Six idlers per robot, 120,000 a year, guide the rubber tracks of a pool cleaner.

Take the track's centre plane as datum. The track is 25 mm wide and 2.5 mm thick, with 5.5 mm lugs outside. On its inside a row of cogs runs along the middle, 3.4 mm wide and 2.5 mm high. The idler turns on a fixed plastic pin, 14.6 mm in diameter at the frame plate, with a 0.7 mm radius at its root there, and tapering to 13.9 mm at the chassis. The plate's face is 20.5 mm to one side of the datum and the chassis face, which leans, 20.5 to 21.5 mm to the other; both keep the idler in place.

The lowest pins lie 26.5 mm above the floor. There the lugs must stay at least 3 mm clear of a flat floor. On a step one idler may carry the robot's dry weight, 74 N. It runs in pool water with sand in it, without grease.

Acetal slides well on the plastic pin with only water between them, and 120,000 pieces a year call for injection moulding.

The tread's radius follows from the floor: 26.5 − 15 − 2.5 − 5.5 = 3.5 mm of clearance. The tread is 26 mm wide under the 25 mm track.

The cogs run in a groove 4.4 mm wide at its floor, with 0.5 mm on each side. The groove is 4.5 mm deep for cogs of 2.5 mm, so the track rests on the tread and not on its cogs. The groove also keeps the track in line, and no outer flanges are needed.

The bore is 14.9 mm in the middle and opens to 15.4 mm toward both ends, so it clears the pin's thick end, but not the radius at its root, which is 16 mm across at the plate. A sharp edge at the bore's end would ride on that radius before the hub reaches the plate, and would wear the pin there. Both ends of the bore therefore have a chamfer 0.7 mm wide. It opens them to 16.8 mm, which clears the radius even when the load pushes the idler 0.33 mm off the pin's centre, and leaves 1.25 mm of the hub's wall to run on the plate. The hub runs 40.1 mm from end to end, which leaves 0.9 to 1.9 mm in all between plate and chassis.

Solid, it would be 7.5 mm thick and would sink. Each end is therefore cored between hub and tread, to walls of 2 to 3 mm. The mould parts along the axis for the groove, and a slide cores each end.

CAD program (CadQuery, mm):

```python
"""Guide spool."""

import cadquery as cq

TRACK_Y = 164.5
TRACK_W = 25
COG_W = 3.4
TRACK_PLAY = 0.5
SPOOL_R = 15
PILLAR_D = 14.6
ROOT_R = 0.7  # at the root of the pin
FRAME_Y = 185
CHASSIS_Y = 144


def make_spool():
    half, start, end = TRACK_W / 2 + TRACK_PLAY, CHASSIS_Y + 0.5 - TRACK_Y, FRAME_Y - 0.4 - TRACK_Y
    bore, groove = PILLAR_D / 2 + 0.15, COG_W / 2 + TRACK_PLAY
    # the bore's chamfers clear the radius at the pin's root
    side = [
        (bore + 0.25, end - ROOT_R),
        (bore + 0.25 + ROOT_R, end),
        (bore + 2.2, end),
        (bore + 2.4, groove + 2.4),
        (SPOOL_R - 2.6, groove + 2.4),
        (SPOOL_R - 2.4, half),
        (SPOOL_R - 0.6, half),
        (SPOOL_R, half - 0.6),
        (SPOOL_R, groove + 0.2),
        (bore + 3, groove),
    ]
    profile = [(bore, 0)] + side + [(r, max(-y, start)) for r, y in reversed(side)]
    return cq.Workplane("XY").polyline(profile).close().revolve(360, (0, 0, 0), (0, 1, 0))


result = make_spool()
```
